Users read a small display through the wall of a hair curler's round handle. Design the clear cover for the opening.

- The handle's skin has a radius of about 16.2 mm there; its PC wall is 2.2 mm thick.
- The opening is 12 mm wide and 26 mm long, with 2 mm corner radii, cut parallel to the viewing direction.
- The display glass is 18 mm wide, and its face lies 9.4 mm from the handle's axis. Nothing may touch it.
- The cover must be flush with the skin, and must not come out when pressed or pulled, since live circuits lie behind it.
- It is fitted from inside the handle.
- Yearly need: 200,000.

Clear PC is chosen because the handle is PC too, so the two can be welded by ultrasound and no glue creeps into view.

The pane is 11.8 × 25.8 mm, 0.1 mm clear of the opening all round, and its face follows the handle's skin. Behind the wall a flange of 15 × 29 mm, 1.2 mm thick, laps the opening by 1.5 mm on every side. It carries the weld, and a push from outside has to break that weld before the window can move. A pointed ridge on the flange's front starts the weld. Without it two smooth faces would meet, and a weld between them can't be relied on over live circuits. The ridge runs all round along the middle of the 1.5 mm lap, 0.5 mm wide at its foot and 0.4 mm high. Its height is measured in the viewing direction, in which the window is pressed home, so it meets the curved wall all round at once. The model shows the window as moulded; its face comes flush as the ridge melts down.

A hollow behind the pane leaves 1.5 mm of material to look through, where a solid block would be over 3 mm thick and prone to sink marks. The flange's back is curved like the wall, and even its edges stay about 1 mm clear of the display glass.

The piece is moulded in a polished tool and gated in the flange, out of sight.

The model, in CadQuery:

```python
"""Display window."""

from math import hypot
import cadquery as cq

WALL = 2.2
PLAY = 0.1
RING_TOP = 21.5
PROFILE = [(RING_TOP, 13.5), (30, 14.6), (50, 15.9), (80, 16.4), (118, 16.1), (132, 16.5), (148, 18.7), (157, 21.1), (175, 27.4),
           (184, 30.1), (194, 32), (208, 32.9), (232, 33.2), (256, 33.5), (269, 34.2), (279, 36.6), (287, 40.2), (296, 45)]  # height, radius
LCD_Z = 104
WINDOW = (12, 26)
RIDGE_W, RIDGE_H = 0.5, 0.4  # the ridge that starts the weld: foot, and height along y


def eased(rows, x):
    """The value at x on a smooth curve through the rows that never overshoots them."""
    rates = [(b[1] - a[1]) / (b[0] - a[0]) for a, b in zip(rows, rows[1:])]
    slopes = [rates[0], *(2 * p * q / (p + q) if p * q > 0 else 0 for p, q in zip(rates, rates[1:])), rates[-1]]
    k = sum(row[0] < x for row in rows[1:-1])
    step = rows[k + 1][0] - rows[k][0]
    t = (x - rows[k][0]) / step
    return rows[k][1] + step * t * (rates[k] * t * (3 - 2 * t) + slopes[k] * (1 - t) ** 2 - slopes[k + 1] * t * (1 - t))


def radius(z, inset=0):
    """The housing's radius at that height, inset under its skin."""
    return eased(PROFILE, z) - inset * hypot(1, (eased(PROFILE, z + 2) - eased(PROFILE, z - 2)) / 4)


def skin(inset):
    top = PROFILE[-1][0]
    return [(radius(z, inset), z) for z in (RING_TOP + (top - RING_TOP) * k / 54 for k in range(55))]


def body(inset):
    """The housing as a solid, inset under its skin."""
    line = skin(inset)
    return (
        cq.Workplane("XZ")
        .moveTo(*line[0])
        .spline(line[1:], includeCurrent=True)
        .lineTo(0, line[-1][1])
        .lineTo(0, RING_TOP)
        .close()
        .revolve(360, (0, 0, 0), (0, 1, 0))
    )


def block(grow, inset):
    """A rounded block the size of the window plus grow, ending at the housing's skin less the inset."""
    return (
        cq.Workplane("XZ", origin=(0, 5, LCD_Z))
        .rect(WINDOW[0] + grow, WINDOW[1] + grow)
        .extrude(-15)
        .edges("|Y")
        .fillet(2 + grow / 2)
        .intersect(body(inset))
    )


def ridge():
    """A pointed ridge all round the flange's front, sunk a little into it. It follows the curved wall, equally high along y."""
    cx, cz = WINDOW[0] / 2 - 2, WINDOW[1] / 2 - 2  # centre of the window's corner radius
    middle = 2 + 1.5 / 2  # from there to the middle of the lap
    turn = [((4 - k) / hypot(4 - k, k), k / hypot(4 - k, k)) for k in range(5)]
    steps = [k / 4 for k in range(3, -4, -1)]
    half = [
        *[(cx, cz, u, v) for u, v in turn],
        *[(cx * s, cz, 0, 1) for s in steps],
        *[(-cx, cz, -v, u) for u, v in turn],
        *[(-cx, cz * s, -1, 0) for s in steps],
    ]  # half the way round: a place, and the direction outward from it
    sections = []
    for px, pz, u, v in half + [(-px, -pz, -u, -v) for px, pz, u, v in half]:
        section = []
        for out, up in ((-0.75 * RIDGE_W, -RIDGE_H / 2), (0, RIDGE_H), (0.75 * RIDGE_W, -RIDGE_H / 2)):
            x, z = px + u * (middle + out), LCD_Z + pz + v * (middle + out)
            section.append(cq.Vector(x, (radius(z, WALL) ** 2 - x ** 2) ** 0.5 + up, z))
        sections.append(section)
    faces = []
    for a, b in zip(sections, sections[1:] + sections[:1]):
        for i in range(3):
            for triangle in ([a[i], a[i - 1], b[i]], [a[i - 1], b[i - 1], b[i]]):
                faces.append(cq.Face.makeFromWires(cq.Wire.makePolygon(triangle, close=True)))
    return cq.Solid.makeSolid(cq.Shell.makeShell(faces))


pane = block(-2 * PLAY, 0)
flange = block(3, WALL)
hollow = block(-3, 1.5)
window = pane.union(flange).cut(hollow).cut(body(WALL + 1.2)).union(ridge())

result = window.translate((0, 0, -LCD_Z))
```
